- One side of a pool robot's swinging, floating handle; 40,000 a year.
- Datum: pivot axis and the arm's inner plane; mm, handle upright.
- Pivot pin: 14 across, enters 8 deep. Its end is hollow (9.4), with a slot 2.1 wide across it and a central 2.9 screw.
- Stop: a fixed lug reaches 8 past the inner plane. Its corners lie at radius 12.5 and 21.5, 30° to each side of straight up; its lower and upper faces are flat, 10.8 and 18.6 above the pivot. The handle must stop at 27° each way.
- A fixed ledge lies 16 below the pivot.
- Float's inner half: 123 wide, from 171.5 to 275.5 above the pivot, with 4.2 screws at (±51, 231.5). A foam block fills the space between, 11.5 deep.
- The grip's axis is 248 up. Lifting: 135 N an arm. Leaning, at the stop: 75 N straight down.
- Sun and chlorinated water.

The stop decides the foot. 75 N at the tilted grip makes 75 × 0.248 × sin 27° = 8.4 N m, so at a radius of 17 mm the lug pushes back with 500 N. Two buttresses between the pin's socket and the rim meet it, and the foot flares like an arrowhead to make room for the lug.

The arm is an open ASA shell, 14 mm deep with 2.5 mm walls; ASA keeps its colour in the sun. It parts flat at its rim and needs no slides. The shank is narrowest above the foot, 23 mm, where bending toward the stop gives about 9 MPa. Crossed ribs keep its open section from twisting, and two thicker ones carry its walls down through the foot.

The socket has a rib for the pin's slot and a centre boss for its screw, so pin and arm turn together. At the head, two recesses open to the sides sink the float's screws.

CAD program (CadQuery, mm):

```python
"""Handle arm."""

from math import cos, hypot, radians, sin, tan
import cadquery as cq

WALL = 2.5
DRAFT, FIT_DRAFT = 1.0, 0.6
CLEAR = 4.6
SMALL_PILOT = 2.3
SMALL_BOSS = 6.4
HANDLE_LEAN = 27
ARM_DEPTH = 14
HEAD_R, HEAD_V, HEAD_CORNER = 61.5, 237.5, 38
HEAD_SIDE_R, HEAD_SIDE_ANGLE = 75, 22.5
HEAD_SCREWS = [(-51, 231.5), (51, 231.5)]
FOOT_R, FOOT_FLANK, FOOT_WAIST, SHOULDER = 15.5, 22, 14, (32, 51.5)  # the arrowhead: the angle of its flanks, where they turn in, and its corners
HANDLE_PIN_D = 14
STOP_ANGLE = 30


def outline(points):
    """A flat face through corners (x, y), or (x, y, radius) where they are rounded."""
    area = sum(a[0] * b[1] - b[0] * a[1] for a, b in zip(points, points[1:] + points[:1]))
    corners = [cq.Vector(p[0], p[1], 0) for p in (points if area > 0 else points[::-1])]
    face = cq.Face.makeFromWires(cq.Wire.makePolygon(corners, close=True))
    for x, y, radius in (p for p in points if len(p) == 3):
        corner = min(face.Vertices(), key=lambda p: hypot(p.X - x, p.Y - y))
        face = face.fillet2D(radius, [corner])
    return face


def both_ways(points):
    """Half an outline, and its mirror image about x = 0."""
    return points + [(-p[0], *p[1:]) for p in points[::-1] if p[0]]


def symmetric_face(wire):
    """The face within a wire that is symmetric about x = 0; it always looks up."""
    face = cq.Face.makeFromWires(wire)
    return face if face.normalAt().z > 0 else face.rotate((0, 0, 0), (0, 1, 0), 180)


def strip(start, end, width):
    """The plan of a rib between two points."""
    (xa, ya), (xb, yb) = start, end
    half = width / 2 / hypot(xb - xa, yb - ya)
    dx, dy = (yb - ya) * half, (xa - xb) * half
    return outline([(xa + dx, ya + dy), (xb + dx, yb + dy), (xb - dx, yb - dy), (xa - dx, ya - dy)])


def prism(face, z0, z1, draft=DRAFT):
    """The face at z0, drawn up or down to z1; it narrows by the draft."""
    solid = cq.Solid.extrudeLinear(face, cq.Vector(0, 0, abs(z1 - z0)), draft)
    if z1 < z0:
        solid = solid.mirror("XY")
    return cq.Workplane(obj=solid.translate(cq.Vector(0, 0, z0)))


def cone(d, height, draft=FIT_DRAFT):
    """A round of d at z = 0 that narrows upward; with a negative draft it widens."""
    return cq.Workplane(obj=cq.Solid.makeCone(d / 2, d / 2 - height * tan(radians(draft)), height))


def head_outline(inset=0.0):
    """The float's head."""
    r, corner, v = HEAD_R - inset, HEAD_CORNER - inset, HEAD_V
    side, turn = HEAD_SIDE_R - inset, radians(HEAD_SIDE_ANGLE)
    x, y = r - side * (1 - cos(turn)), v - side * sin(turn)
    plan = (
        cq.Workplane("XY")
        .moveTo(r - corner, v + corner)
        .lineTo(corner - r, v + corner)
        .tangentArcPoint((-r, v), relative=False)
        .tangentArcPoint((-x, y), relative=False)
        .tangentArcPoint((x, y), relative=False)
        .tangentArcPoint((r, v), relative=False)
        .tangentArcPoint((r - corner, v + corner), relative=False)
        .close()
    )
    return symmetric_face(plan.val())


def arm_body(wall):
    """Head, shank and arrowhead foot, less a wall."""
    top, (tip, v) = ARM_DEPTH - wall, SHOULDER
    head = prism(head_outline(wall), 0, top, 2).faces(">Z").edges().fillet(9.5 - wall)
    flank = radians(FOOT_FLANK)
    point = -FOOT_R / sin(flank)
    corners = both_ways([(0, point, FOOT_R), ((FOOT_WAIST - point) * tan(flank), FOOT_WAIST, 120), (tip, v, 5.5), (11.5, v, 5), (16.2, 171, 8), (22, 181, 4), (22, 200)])
    plan = outline(corners)
    if wall:
        plan = symmetric_face(plan.outerWire().offset2D(-wall, "arc")[0])
    body = prism(plan, 0, top).faces(">Z").edges().fillet(2.2 - wall * 0.6)
    return body.union(head)


def screw_notches(wall, z0, z1):
    """The recesses for the two screws of a head; they open to its sides."""
    width = 11.6 + 2 * wall
    return [prism(outline([(x * 44.8 / 51 - wall * x / 51, y - width / 2, width / 2 - 0.2), (x * 1.4, y - width / 2), (x * 1.4, y + width / 2), (x * 44.8 / 51 - wall * x / 51, y + width / 2, width / 2 - 0.2)]), z1, z0)
            for x, y in HEAD_SCREWS]


inner, skin = ARM_DEPTH - WALL, arm_body(WALL / 2)
arm = arm_body(0).cut(arm_body(WALL))
for notch in screw_notches(2.2, 0, ARM_DEPTH):
    arm = arm.union(notch.intersect(skin))
for notch in screw_notches(0, WALL, ARM_DEPTH + 0.1):
    arm = arm.cut(notch)
arm = arm.cut(cq.Workplane("XY").pushPoints(HEAD_SCREWS).circle(CLEAR / 2).extrude(5))


# Crossed ribs in the shank, two that carry its walls on through the foot, and the keyed socket of the pin
def wall(s, v):
    return (s * (10.3 + (v - SHOULDER[1]) * 0.04), v)


ribs = [strip(wall(s, v), wall(-s, v + 24), 1.8) for s in (-1, 1) for v in range(53, 150, 24)] + [strip(wall(s, 58), (s * 19.4, 12.5), 2.4) for s in (-1, 1)]
for rib in ribs:
    arm = arm.union(prism(rib, inner, 1, FIT_DRAFT))
arm = arm.union(cone(HANDLE_PIN_D + 4.4, inner, -FIT_DRAFT))

# Two buttresses between socket and rim meet the fixed lug
buttress = outline([(6, 0.12), (4, -7.6), (14.6, -3.9, 1.2), (16, -7), (26, -3.2), (26, 0.12)])
stop = (
    prism(buttress, inner, 1, FIT_DRAFT)
    .rotate((0, 0, 0), (0, 0, 1), 90 - STOP_ANGLE - HANDLE_LEAN)
    .intersect(skin)
)
arm = arm.union(stop).union(stop.mirror("YZ"))
arm = arm.cut(cone(HANDLE_PIN_D + 0.2, inner))

key = strip((-HANDLE_PIN_D / 2 - 1, 0), (HANDLE_PIN_D / 2 + 1, 0), 1.8)
arm = (
    arm.union(cone(SMALL_BOSS, inner, -FIT_DRAFT))
    .union(prism(key, inner, 1, FIT_DRAFT))
    .cut(cone(SMALL_PILOT + 0.1, inner))
)

result = arm
```
